Two strobe lamps on a drone's tail-like fin need a common housing that passes crosswise through the fin and shows one lamp on each side. The fin is hollow, about 14 mm thick there, with a round seat of 29.2 mm through both walls. Each lamp has a 22 mm body 8 mm deep behind a 24 mm flange, and is bonded in. Measured from the middle of the seat, the lamp leads come up from directly below through a cable sleeve of 5 mm outside diameter, and an M3 screw arrives from straight ahead, square to the leads, to hold the housing. It sits outdoors and carries no load but the lamps and its own weight; 500 are needed each year.

The seat and both lamps are round and share one axis, so the housing is a turned tube of 6061 aluminium, tumbled and left bare, which stands the weather.

Its 29 mm outside slides into the 29.2 mm seat from the side. A 22 mm bore runs right through, so one cut serves both lamps and leaves a 3.5 mm wall. That wall is thick enough for the M3 thread, and the single screw stops the barrel from sliding and from turning.

The length is 38 mm. The two lamp bodies use 16 mm of it, which leaves 22 mm in the middle for the wires and puts each end about 12 mm outside the fin. A 5 mm hole at mid-length takes the cable sleeve, 90° round from the screw hole.

The outer edges have a 1 mm chamfer, which helps the barrel into its seat. Each exposed end has two grooves, 1.5 mm wide and 1 mm deep.

The model, in build123d:

```python
"""Beacon barrel. The origin is the middle of the seat; z runs crosswise through the fin, +x points down to the leads and -y straight ahead to the screw."""

from build123d import *

ON_FLOOR = (Align.CENTER, Align.CENTER, Align.MIN)
BEACON_D = 29
BEACON_L = 38
LAMP_D = 22
DUCT_D = 5
BEACON_GROOVES, GROOVE_W, GROOVE_DEPTH = [-15, -11, 11, 15], 1.5, 1


def make_ring(bore, outside, length):
    with BuildPart() as part:
        with BuildSketch():
            Circle(outside / 2)
            Circle(bore / 2, mode=Mode.SUBTRACT)
        extrude(amount=length)
    return part.part


with BuildPart() as part:
    Cylinder(BEACON_D / 2, BEACON_L)
    chamfer(part.edges().filter_by(GeomType.CIRCLE), 1)
    Hole(LAMP_D / 2)
    with Locations(*[(0, 0, z - GROOVE_W / 2) for z in BEACON_GROOVES]):
        add(make_ring(BEACON_D - 2 * GROOVE_DEPTH, BEACON_D + 2, GROOVE_W), mode=Mode.SUBTRACT)
    Cylinder(DUCT_D / 2, BEACON_D, rotation=(0, 90, 0), align=ON_FLOOR, mode=Mode.SUBTRACT)
    Cylinder(3 / 2, BEACON_D, rotation=(90, 0, 0), align=ON_FLOOR, mode=Mode.SUBTRACT)

result = part.part
```
